A robot arm's shoulder is a round barrel with a motor driver board inside, closed by a screwed cap. The arm works among milk tea spouts, so the joint between barrel and cap must keep out splashes and washing water.

Datum: the barrel's axis.

- Barrel end: flat, 100 outside, 84 bore.
- Cap rim: flat, 100 outside, 81 bore.
- Four M3 screws on a 92 circle, at 45 degrees to the barrel's upright axis.
- With the screws tight, cap and barrel stand 0.8 apart.
- The cap comes off for service, and the seal should survive being reused.
- Grease from the joint may reach it.
- 100 a year.

Both faces are flat and there is no groove, so a flat ring seals them more simply than an O-ring would. NBR stands water and joint grease.

I cut it from 1 mm sheet. Closed to the 0.8 mm gap it is squeezed by 20%, which takes up small errors of the two faces. A flat ring is stiff, so I'd choose a soft grade, 40 Shore A, and test that four M3 screws close it without bowing the cap.

A ring as wide as the barrel's wall would be too stiff for that. At 8 mm wide and 1 mm thick, gripped by dry faces, even 40 Shore A rubber acts like a material of about 29 MPa; 20% squeeze on 2270 mm² would then take about 13 kN, or 3.3 kN a screw, and an M3 of grade 8.8 gives about 2 kN. So the ring is a 3 mm band along its outer edge, with lugs 8 mm wide left at full depth round the four screws. That needs only about 0.3 kN a screw. An M3 can pull over six times as hard and nothing else holds the gap, so I've asked the cap's designer for stop pads on its rim, 0.8 mm high, 8 mm long and 4 mm wide, between the 84 and 92 mm circles, one on each side of every lug and 2 mm clear of it. The cap's model still lacks them, and until it has them nothing stops the screws from squeezing the band further. With them, the screws tighten against the pads, and the band stays at 20%. The cap is PA12, which a fully tight M3 would crush under its head, so I'd tighten each screw to 0.3 N m. That pulls about 0.5 kN, enough to close the band and seat the pads.

Before it is squeezed, the ring is flush with the barrel's outside at 100 mm, and its lugs reach in to the 84 mm bore. Rubber keeps its volume, so at 20% squeeze a ring 8 mm wide all round would spread to 10 mm, about 1 mm past each edge; the 3 mm band stands out only about 0.4 mm, which keeps it off the pads 1 mm inside it. The screw holes are 3.6 mm on the 92 mm circle and leave 2.2 mm of rubber on each side. The screws also hold the ring in place while the cap goes on.

At this volume a simple steel-rule die is enough; a moulded profile would need a tool and the faces would need a groove.

CAD program (CadQuery, mm):

```python
"""Shoulder gasket."""

import cadquery as cq

SHOULDER_R = 50
BARREL_WALL = 8
GASKET_T = 1
BAND_W, LUG_W = 3, 8  # the band along the outer edge, and the lugs round the screws

r = SHOULDER_R

blank = (
    cq.Workplane("XY")
    .circle(r)
    .circle(r - BARREL_WALL)
    .polarArray(r - BARREL_WALL / 2, 45, 360, 4)
    .circle(3.6 / 2)
    .extrude(GASKET_T)
)

# between the lugs only the band is left, with room for the cap's stop pads
gaps = cq.Workplane("XY").circle(r - BAND_W).extrude(GASKET_T)
for turn in (-45, 45):
    lugs = cq.Workplane("XY").rect(2 * r, LUG_W).extrude(GASKET_T)
    gaps = gaps.cut(lugs.rotate((0, 0, 0), (0, 0, 1), turn))

gasket = blank.cut(gaps)

result = gasket
```
